The big plastic wheel of a light toy tricycle slips on smooth floors, and it needs a grip surface that a child of eight can put on without liquid glue.

The rim is 117 mm in diameter and 23 mm wide. Six ridges cross it at 60° spacing, each 2.2 mm wide and 1.0 mm high. From the middle of each ridge a stem runs along the rim, always in the same direction. It is 1.3 mm wide, 0.9 mm high, and ends 5.5 mm from the ridge's centre line. The ridges must not touch the floor.

Finished, the wheel may measure up to 122 mm. The vehicle weighs about 1 N, and a child may press on the wheel with 50 N. It is used indoors and on dry ground. Six go on each wheel, so we need 360,000 a year.

Self-adhesive EVA foam does this with no second material to apply: it grips, weighs almost nothing and bends round the rim by hand. Die cutting suits a flat piece at 360,000 a year.

The sheet is 1.5 mm thick. It stands 0.5 mm above the ridges and brings the wheel to 120 mm.

One strip fills the space between two ridges with 0.2 mm free at each end, which makes it 58.7 mm long on the rim. At 22.5 mm wide it stays 0.25 mm inside each edge, so it does not overhang and peel. A notch 5 mm deep and 3 mm wide in one end clears the stem and shows the child which way round the strip goes.

The price is a 2.6 mm gap at each ridge, which the wheel has to climb out of when it starts there.

The model, in build123d:

```python
"""Rear tread."""

import math
from build123d import *

TREAD = 1.5
RING_R = 60.0
RIM_R = RING_R - TREAD
STRIPS = 6
RIDGE_W = 2.2
STRIP_W, STRIP_NOTCH = 22.5, (5.0, 3.0)
STRIP_ARC = 360 / STRIPS - math.degrees((RIDGE_W + 0.4) / RIM_R)


def outline(*corners):
    """A face through (x, y) corners; a third number rounds that corner."""
    face = Face(Wire.make_polygon([c[:2] for c in corners]))
    for x, y, radius in (c for c in corners if len(c) > 2):
        face = face.fillet_2d(radius, [face.vertices().sort_by_distance((x, y, 0))[0]])
    return face if face.normal_at().Z > 0 else -face


def turned(*profile, at=(0, 0), on=Plane.XY, start=0, arc=360, mode=Mode.ADD):
    """Revolves a closed profile of (radius, level) corners."""
    add(on * Pos(*at) * Rot(0, 0, start) * Solid.revolve(Plane.XZ * outline(*profile), arc, Axis.Z), mode=mode)


notch = math.degrees(STRIP_NOTCH[0] / RIM_R)
with BuildPart() as strip:
    turned((RIM_R, -STRIP_W / 2), (RING_R, -STRIP_W / 2), (RING_R, STRIP_W / 2), (RIM_R, STRIP_W / 2), arc=STRIP_ARC)
    half = STRIP_NOTCH[1] / 2
    turned((RIM_R - 1, -half), (RING_R + 1, -half), (RING_R + 1, half), (RIM_R - 1, half), start=STRIP_ARC - notch, arc=2 * notch, mode=Mode.SUBTRACT)

result = strip.part
```
